- Purpose: turns a wafer paddle at the end of a robot arm and feeds it vacuum.
- Datum: top of the upper bearing, z 0.
- Two bearings of 8 mm bore, z -5 to 0 and -13.5 to -8.5; inner-ring shoulder 10 mm.
- Pulley, 8 mm bore, z -23.5 to -13.5, clamped by an M8 x 0.5 nut in a recess 2.8 mm deep; M3 set screw at z -17.9.
- A housing bore of 19.8 mm surrounds the shaft up to z 1.
- Paddle hub: rests at z 1.5, 5 mm high, bore 15 mm. It is aimed by hand to any angle, then locked by two M3 cone-point screws at z 4, which must also pull it down.
- The paddle lies on the hub at z 6.5 and must touch nothing else hard. Its vacuum port is on the axis.
- M3 swivel fitting below.
- 25 N may press 152 mm out. Yearly need: 120.

One turned piece does it, 29.85 mm long. Thread, ground 8 mm journal and a 0.5 mm step of 10 mm suit the bearings. Above them a 19 mm collar gives the hub a broad seat and still clears the housing by 0.4 mm a side.

The hub turns on a spigot of 14.97 mm. A V groove runs all round it, so any angle can be locked. Its 12.4 mm root lies just below the screws' height, and the points bear under the upper flank and draw the hub onto the collar.

The spigot ends 0.15 mm under the hub's top, so the paddle rests on the hub alone. A 2 mm thick O-ring in a face groove 1.35 mm deep bridges that gap to the port.

The hand gives 25 x 152 = 3,800 N mm, or 89 MPa at the 7.6 mm relief. 17-4PH carries that easily, and resists dents from the cone points better than 303.

The part in build123d (millimetres):

```python
"""Wrist shaft. Here z 0 is its lower end, which lies at z -23.5 from the brief's datum."""

import math
from types import SimpleNamespace
from build123d import *

BEARINGS = {"6804": (20, 32, 7, 23.8), "6800": (10, 19, 5, 12.9), "698": (8, 19, 6, 11.5), "688": (8, 16, 5, 10.6)}  # bore, outside, width, inner ring
ABUTMENTS, RAISED = {"6804": (23, 29), "6800": (12.6, 16), "698": (10, 17), "688": (10, 14)}, 0.5  # shoulders for the inner and the outer ring, and how high they stand
SLIP = 0.03  # off a shaft or pilot that slides into its bore
TIGHT = 0.005  # off the seats and journals of ball bearings: outer rings are pressed, and shafts slide through the inner rings
CHAMFER = 0.3  # on turned corners
LEAD_IN, RELIEF = (0.6, 0.5), (0.4, 0.5)  # on the diameter, and long: at the mouth of a seat; under a ground shoulder
FLAT = 0.5  # deep, under a set screw or a fitting
FINE_PITCH = 0.5
FINE_RELIEF = 0.8
WRIST_TEETH = 36
OUTER_Z = 289
OUTER_HEIGHT = 22
OUTER_TOP = OUTER_Z + OUTER_HEIGHT
PULLEY_UP = 1
RING_GAP = 3.5  # between a joint's bearings
WRIST = SimpleNamespace(kind="688", up=11, teeth=WRIST_TEETH, flange=(30.2, 23))
NUT_RECESS = (15.5, 2.8)
JOINT_SET_Z = 5.6
JOINT_D = 8
JOINT_BORE = 2.5
PORT_TAPPED = 5.5
WRIST_FLAT = 180
JOINT_FLAT_LENGTH = 5
WRIST_RING = 3.5
HUB_Z = OUTER_TOP + WRIST_RING + 0.5
HUB_HEIGHT = 5
WRIST_COLLAR = 19
HUB_BORE = 15
HUB_GROOVE = (12.4, 0.5)
SPIGOT_SHORT = 0.15
WRIST_SEAL = 5
WRIST_SEAL_GROOVE = (3, 1.35)
UP = (Align.CENTER, Align.CENTER, Align.MIN)


def polar(radius, angle):
    return radius * math.cos(math.radians(angle)), radius * math.sin(math.radians(angle))


def top(z):
    return Plane.XY.offset(z)


def radial(radius, angle, z):
    """The plane that touches a round piece and looks outward."""
    return Plane((*polar(radius, angle), z), x_dir=(0, 0, 1), z_dir=(*polar(1, angle), 0))


def half_section(points):
    with BuildSketch(Plane.XZ) as section:
        Polygon(*points, align=None)
    return section.sketch


def contour(steps, z=0, edge=CHAMFER, inside=False):
    """The corners (diameter, z) of a stack of (diameter, height), with the proud ones chamfered. A pair of diameters is a cone."""
    spans = [d if isinstance(d, tuple) else (d, d) for d, _ in steps]
    side, air = (-1, [math.inf]) if inside else (1, [0])
    points = []
    for below, (low, high), above, (_, height) in zip([air] + spans, spans, spans[1:] + [air], steps):
        foot, head = (edge * (low == high and side * (low - other) > 8 * edge) for other in (below[-1], above[0]))
        points += [(low - 2 * side * foot, z), (low, z + foot), (high, z + height - head), (high - 2 * side * head, z + height)]
        z += height
    return list(dict.fromkeys((round(d, 6), round(z, 6)) for d, z in points))


def length_of(steps):
    return sum(height for _, height in steps)


def turned(steps, z=0, edge=CHAMFER, inside=False):
    """Adds a stack of (diameter, height), or bores it out."""
    points = [(d / 2, at) for d, at in contour(steps, z, edge, inside)]
    revolve(half_section([(0, z), *points, (0, points[-1][1])]), Axis.Z, mode=Mode.SUBTRACT if inside else Mode.ADD)


def profile(outside, bores=(), edge=CHAMFER, bore_edge=0):
    """A turned piece: its steps outside and inside, from below."""
    return SimpleNamespace(outside=outside, bores=bores, edge=edge, bore_edge=bore_edge, length=length_of(outside))


def revolved(piece):
    turned(piece.outside, edge=piece.edge)
    if piece.bores:
        turned(piece.bores, edge=piece.bore_edge, inside=True)


def upended(steps):
    return [(d[::-1] if isinstance(d, tuple) else d, height) for d, height in steps[::-1]]


def journal(kind, length):
    """The ground part of a shaft for ball bearings, from the relief at its shoulder outward."""
    d, (deep, long) = BEARINGS[kind][0], RELIEF
    return [(d - deep, long), ((d - deep, d - TIGHT), long), (d - TIGHT, length - 2 * long)]


def fine_thread(d, length):
    """The end of a shaft for a ring nut, from the relief outward."""
    root, lead = d - FINE_RELIEF, FINE_RELIEF / 2
    return [(root, FINE_RELIEF), ((root, d), FINE_PITCH), (d, length - FINE_RELIEF - FINE_PITCH - lead), ((d, root), lead)]


def flatted(d, angles, z, length):
    with Locations(*[radial(d / 2 - FLAT, angle, z) for angle in angles]):
        Box(length, d, d, align=UP, mode=Mode.SUBTRACT)


def seal_groove(bore, width, depth, z):
    """A face groove whose inner wall holds an O-ring against the vacuum."""
    with BuildSketch(top(z)) as groove:
        Circle(bore / 2 + width)
        Circle(bore / 2, mode=Mode.SUBTRACT)
    extrude(groove.sketch, -depth, mode=Mode.SUBTRACT)


def bored(steps, z=0, at=(0, 0)):
    """Cuts a stack of (diameter, height)."""
    for d, height in steps:
        with Locations((*at, z)):
            Cylinder(d / 2, height, align=UP, mode=Mode.SUBTRACT)
        z += height


def bearing_stack(joint):
    """Over the link's underside: the lower bearing, the spacers, the upper bearing, and the shaft's shoulder."""
    width = BEARINGS[joint.kind][2]
    return joint.up, joint.up + width, joint.up + width + RING_GAP, joint.up + 2 * width + RING_GAP


JOINT_THREAD = NUT_RECESS[1] + FINE_PITCH + FINE_RELIEF


def joint_journal(joint):
    """A joint's shaft up to its shoulder: the nut's thread, a lead-in, and one journal for pulley and bearings."""
    steps = [*upended(fine_thread(JOINT_D, JOINT_THREAD)), ((JOINT_D - FINE_RELIEF, JOINT_D - TIGHT), LEAD_IN[1])]
    return [*steps, *upended(journal(joint.kind, bearing_stack(joint)[-1] - PULLEY_UP - length_of(steps)))]


def wrist_shaft_profile():
    """Over the journal: the collar, and the hub's spigot with its V groove."""
    spigot, (root, land) = HUB_BORE - SLIP, HUB_GROOVE
    flank, collar = (spigot - root) / 2, HUB_Z - OUTER_Z - bearing_stack(WRIST)[-1] - RAISED
    return profile([*joint_journal(WRIST), (ABUTMENTS[WRIST.kind][0], RAISED), (WRIST_COLLAR, collar), (spigot, HUB_HEIGHT / 2 - land - flank),
                    ((spigot, root), flank), HUB_GROOVE, ((root, spigot), flank), (spigot, HUB_HEIGHT / 2 - flank - SPIGOT_SHORT)], edge=0.2)


length = wrist_shaft_profile().length
with BuildPart() as shaft:
    revolved(wrist_shaft_profile())
    bored([(3, PORT_TAPPED), (JOINT_BORE, length - PORT_TAPPED)])
    flatted(JOINT_D, [WRIST_FLAT], JOINT_SET_Z, JOINT_FLAT_LENGTH)
    seal_groove(WRIST_SEAL, *WRIST_SEAL_GROOVE, length)

result = shaft.part
```
